A racing quadcopter that flies into gates and turf needs its nose edge shielded, where a 1.6 mm circuit board and the plastic rim standing on it share an arc of 100 mm radius. Taking the arc's centre and the board's underside as datum, two 2.2 mm screws with heads 4.2 mm across and 1.8 mm high go up through 2.4 mm holes in the board 94.5 mm forward and 9 mm to each side; a guard plate under the board stops about 3 mm short of its edge and leaves a gap 27.2 mm wide that starts 89 mm forward, and the ground is 4 mm down. The worst blow is a 3 m fall straight onto the nose, about 875 N, on 4,000 craft a year.

An 875 N blow must not land on the bare edge of a circuit board, so a lip of tough PA6 stands in front of it. The lip is 2 mm thick and 46 mm wide, and covers the board's 1.6 mm edge and the first 1 mm of the rim. It starts 0.3 mm clear, so that it slips on. When a blow closes that gap, about 45 × 1.6 mm of board edge takes it, at 875 / 72 = 12 MPa if it is spread evenly. The screws must not stop the skid first. Their threads are held in the rim, so only the play in the skid's own holes counts. Holes of 2.4 mm would give 0.1 mm, and the lip would halt 0.2 mm short. The blow would then bear on the two 1 mm ledges round the screws, at 875 / (2 × 2.2 × 1) = 199 MPa, which crushes PA6. The skid's screw holes are therefore 3 mm: their 0.4 mm of play lets the lip reach the board with 0.1 mm to spare, which is as far as a screw can stand forward in its hole in the board. The head bores are 5.2 mm, so the heads have 0.5 mm of play and don't stop the skid either. At the worst, a head still overlaps the edge of its hole by 0.2 mm.

A foot 26.6 mm wide runs back under the board into the 27.2 mm gap and carries both screws. It is 2.8 mm thick, which leaves 1.2 mm to the ground. Bores 1.8 mm deep hide the screw heads and leave a 1 mm ledge under them.

The front underside slopes up to the lip, so the nose rides over grass. The whole shape draws straight out of a two-part mould.

The model, in OpenSCAD:

```openscad
// Nose skid, as it sits on the craft: the nose points to -x, the arc's centre is at x = 11, and z = 0 is the ground, 4 mm below the board's underside.

$fn = 96;
ARC_FN = 720;
eps = 0.01;

SKID_H = 4;
BOARD_Z = SKID_H;
NOSE_ARC = [11, 0, 100];
NOSE_SCREW_AT = [-83.5, 9];
NOSE_SKID_SPAN = 13;
NOSE_SKID_BACK = 2.5;
NOSE_SKID_Z = 1.2;
NOSE_LIP_T = 2;
NOSE_LIP_Z = 6.6;
NOSE_GAP = 0.3;
NOSE_FOOT_SPAN = 7.8;
NOSE_FOOT_BACK = 9.5;
NOSE_BORE_D = 5.2;
NOSE_BORE_H = 1.8;
NOSE_HOLE_D = 3;  // more play round the 2.2 mm screws than NOSE_GAP, so that a blow brings the lip to the board first

// Each child, and its twin on the other side.
module both(p) {
    for (side = [1, -1])
        translate([p[0], side * p[1], 0]) children();
}

function polar(radius, angle, centre = [0, 0]) =
    centre + radius * [cos(angle), sin(angle)];

function xy(p) = [p[0], p[1]];
function unit(v) = v / norm(v);

// The arc that rounds corner c, between its neighbours a and b, counterclockwise.
function fillet(a, c, b, radius, steps = 24) =
    let (
        u = unit(a - c),
        v = unit(b - c),
        half = acos(u * v) / 2,
        centre = c + unit(u + v) * radius / sin(half),
        first = c + u * radius / tan(half) - centre,
        start = atan2(first[1], first[0])
    )
    [for (i = [0 : steps]) polar(radius, start + (180 - 2 * half) * i / steps, centre)];

// A polygon through [x, y] or [x, y, corner radius], counterclockwise.
module rounded(corners) {
    n = len(corners);
    polygon([
        for (i = [0 : n - 1])
            let (c = corners[i])
            each len(c) > 2
                ? fillet(xy(corners[(i + n - 1) % n]), xy(c), xy(corners[(i + 1) % n]), c[2])
                : [c]
    ]);
}

x = NOSE_ARC[0];
r = NOSE_ARC[2];
inner = r + NOSE_GAP;
outer = r + NOSE_GAP + NOSE_LIP_T;

foot = [
    [r - NOSE_FOOT_BACK, BOARD_Z],
    [r - NOSE_FOOT_BACK + 0.3, NOSE_SKID_Z],
    [r - NOSE_SKID_BACK + 0.5, NOSE_SKID_Z],
    [r - NOSE_SKID_BACK + 0.5, BOARD_Z]
];
strip = [
    [r - NOSE_SKID_BACK, BOARD_Z],
    [r - NOSE_SKID_BACK + 0.3, NOSE_SKID_Z],
    [r, NOSE_SKID_Z, 2],
    [outer, BOARD_Z],
    [outer - 0.2, NOSE_LIP_Z, 0.5],
    [inner + 0.1, NOSE_LIP_Z],
    [inner, BOARD_Z]
];

// A section swept round the nose's arc, span degrees to each side.
module sweep(section, span) {
    translate([x, 0, 0])
        rotate([0, 0, 180 - span])
            rotate_extrude(angle = 2 * span, $fn = ARC_FN)
                rounded(section);
}

module screw_hole() {
    translate([0, 0, NOSE_SKID_Z - eps]) {
        cylinder(h = NOSE_BORE_H + eps,
                 r1 = NOSE_BORE_D / 2 + 0.1 * (1 + eps / NOSE_BORE_H),
                 r2 = NOSE_BORE_D / 2);
        cylinder(h = BOARD_Z - NOSE_SKID_Z + 2 * eps, d = NOSE_HOLE_D);
    }
}

difference() {
    union() {
        sweep(strip, NOSE_SKID_SPAN);
        sweep(foot, NOSE_FOOT_SPAN);
    }
    both(NOSE_SCREW_AT) screw_hole();
}
```
